A low, wide rail is bolted to a machine bed and carries a block that rolls along it on balls. 20,000 are needed a year. Heights are from the bed, widths from the rail's centreline.

- Foot 33 mm wide, 140 mm long.
- Eight ISO 4762 M4 screws, 18 mm across and 40 mm along, first pair 10 mm from the end; heads below the top.
- Balls of 2.381 mm run at ±16.6 mm, heights 9.5 and 6.1 mm. They press inward at 45°, the upper rows downward and the lower rows upward, with up to 485 N each.
- A 1 mm wire on the block passes each side at ±14.9 mm, height 5.6 mm, without touching.
- A frame on the block passes over at 9.6 mm.
- Rubber lips wipe the whole section above 2.5 mm and run on over the ends. Below 3.7 mm they need a flank at 45°, 15.8 mm out at height 2.5 mm.
- Greased, with dust and fine chips.

485 N on a 2.381 mm ball calls for fully hard raceways, so the rail is 100Cr6, induction hardened along its head and ground. The section is the same from end to end, which lets it be cold drawn and sawn; only holes and end chamfers are cut.

The four grooves have a radius of 1.24 mm, 0.52 of the ball, set off so that contact falls at 45°. The top is at 9.3 mm, 0.3 mm under the passing frame. Counterbores 5.3 mm deep sink the 4 mm screw heads and leave a 4 mm floor.

Under the head the neck is rounded to 0.7 mm about the wire's own centre, so the wire clears it by 0.2 mm. That leaves about 1.4 mm of wall beside the counterbores, the place to watch in a lift test.

End edges are chamfered 0.3 mm and counterbore rims broken 0.15 mm to spare the lips.

CAD program (CadQuery, mm):

```python
"""Rail."""

from math import cos, radians, sin
import cadquery as cq

RAIL_W, RAIL_H, RAIL_L = 33, 9.3, 140
FOOT_H, WAIST_X, RIDGE_X, RIDGE_Z = 1.8, 14.6, 16.4, 7.8
NECK_X, NECK_Z, NECK_R = 14, 6.3, 0.7  # room under the ridge for the retaining wire
RELIEF_W, RELIEF_H = 7.2, 0.4
BOLT_ACROSS, BOLT_PITCH = 18, 40
BOLT_ROWS = 4
BOLT_D, CBORE_D, CBORE_DEPTH = 4.5, 7.5, 5.3
EDGE = 0.3
RIM_BREAK = 0.15  # on the counterbores, over which the seals run
BALL_D, RACE_R, CONTACT = 2.381, 1.24, 45  # 3/32 inch balls
BALL_X, ROW_RISE = 16.6, 1.7
BOLTS = [(x * BOLT_ACROSS / 2, (row - (BOLT_ROWS - 1) / 2) * BOLT_PITCH) for x in (-1, 1) for row in range(BOLT_ROWS)]


def symmetric(*half):
    return [*half, *[(-x, z) for x, z in reversed(half)]]


def race_centres(toward):
    """Centres of the rail's (1) or the body's (-1) raceways, set off so that the balls touch at the contact angle."""
    shift = toward * (RACE_R - BALL_D / 2)
    x, rise = BALL_X + shift * cos(radians(CONTACT)), ROW_RISE + shift * sin(radians(CONTACT))
    return symmetric((x, RIDGE_Z - rise), (x, RIDGE_Z + rise))


races = cq.Workplane("XZ").pushPoints(race_centres(1)).circle(RACE_R).extrude(RAIL_L / 2, both=True)

relief = (
    cq.Workplane("XZ")
    .polyline(symmetric((RELIEF_W / 2 + RELIEF_H, -RELIEF_H), (RELIEF_W / 2 - RELIEF_H, RELIEF_H)))
    .close()
    .extrude(RAIL_L / 2, both=True)
)

rail = (
    cq.Workplane("XZ")
    .polyline(symmetric((RAIL_W / 2, 0), (RAIL_W / 2, FOOT_H), (WAIST_X, FOOT_H + RAIL_W / 2 - WAIST_X),
                        (NECK_X, NECK_Z), (RIDGE_X, NECK_Z), (RIDGE_X, RAIL_H)))
    .close()
    .extrude(RAIL_L / 2, both=True)
    .edges(cq.selectors.BoxSelector((-NECK_X - 0.1, -1, NECK_Z - 0.1), (NECK_X + 0.1, 1, NECK_Z + 0.1)))
    .fillet(NECK_R)
    .edges("|Y").edges("<Z").chamfer(EDGE)
    .cut(races)
    .cut(relief)
    .faces("<Y or >Y").edges().chamfer(EDGE)  # leads the seals' lips and the balls on
)

rail = (
    rail.copyWorkplane(cq.Workplane("XY", origin=(0, 0, RAIL_H)))
    .pushPoints(BOLTS).cboreHole(BOLT_D, CBORE_D, CBORE_DEPTH)
    .pushPoints(BOLTS).cskHole(BOLT_D, CBORE_D + 2 * RIM_BREAK, 90)
    .copyWorkplane(cq.Workplane("XY", origin=(0, 0, RAIL_H - CBORE_DEPTH)))
    .pushPoints(BOLTS).cskHole(BOLT_D, BOLT_D + 2 * EDGE, 90)
)

result = rail
```
